- One of a pair that carries a 0.9 t battery box in a cart's bay, and on which the box slides out.
- Datum: the bay wall's inner face, and the middle of the seated runner. The box's side is 79 mm from the wall.
- The box rests on a runner 660 long and 10 thick, from 19 to 79 mm off the wall. Nothing may touch the box's side.
- When seated, the runner has M10 threads 280 mm either side of the middle, 39.5 mm off the wall, screwed from below.
- On the same line, a 14 mm slot in the runner must stop the box after 400 mm of travel. The box then bears on the rail's mouth with 5.3 kN a side, held down at its tail.
- Left and right are needed; 40 pieces a year.

An equal angle gives a ledge and a welding face in one piece, so I saw it from 70 x 70 x 10 S235, 660 long like the runner. The ledge ends 9 mm short of the box.

With the box drawn out, 5.3 kN acts about 35 mm from the upright leg. Even if only 100 mm of the ledge takes it, the bending stress is 110 N/mm².

Two 14 mm holes at 280 either side of the middle pass the M10 screws, with room for a welded frame's errors. The travel stop is an M10 screw that stands up into the runner's slot, 200 mm from the middle towards the mouth. I tap that thread at both ends. Either end can then lie at the mouth, and one piece serves left and right.

CAD program (build123d, mm):

```python
"""Battery rail. x runs from the bay wall, y down from the ledge's top, on which the runner rests, and z along the rail from its middle."""

from build123d import *

BATTERY_BAY = 800
CELL_W = 158
CELL_D = 174
CELL_ROWS = (9, 4)
PACKED_T = 4
BATTERY_T = 6
BATTERY_W, BATTERY_D = (count * cell + 2 * (PACKED_T + BATTERY_T) for count, cell in zip(CELL_ROWS, (CELL_W, CELL_D)))
RAIL = 70
RAIL_T = 10
RAIL_BOLTS = (-280, 280)
RAIL_HOLE = 14
RAIL_L = 660
RAIL_BOLT_X = (BATTERY_BAY + BATTERY_W / 2) / 2
DRAW = 400


def angle_section(w, h, t):
    with BuildSketch() as section:
        Polygon((0, 0), (w, 0), (w, t), (t, t), (t, h), (0, h), align=None)
    return section.sketch


DRAW_SCREWS = [-DRAW / 2, DRAW / 2]  # either end of a rail can lie at the mouth, where the stop screw goes

section = angle_section(RAIL, RAIL, RAIL_T)
with BuildPart() as rail:
    extrude(section, amount=RAIL_L / 2, both=True)
    for d, zs in ((RAIL_HOLE, RAIL_BOLTS), (10, DRAW_SCREWS)):  # M10
        with Locations(*[Plane((BATTERY_BAY - RAIL_BOLT_X, 0, z), z_dir=(0, -1, 0)) for z in zs]):
            Hole(d / 2, RAIL_T)

result = rail.part
```
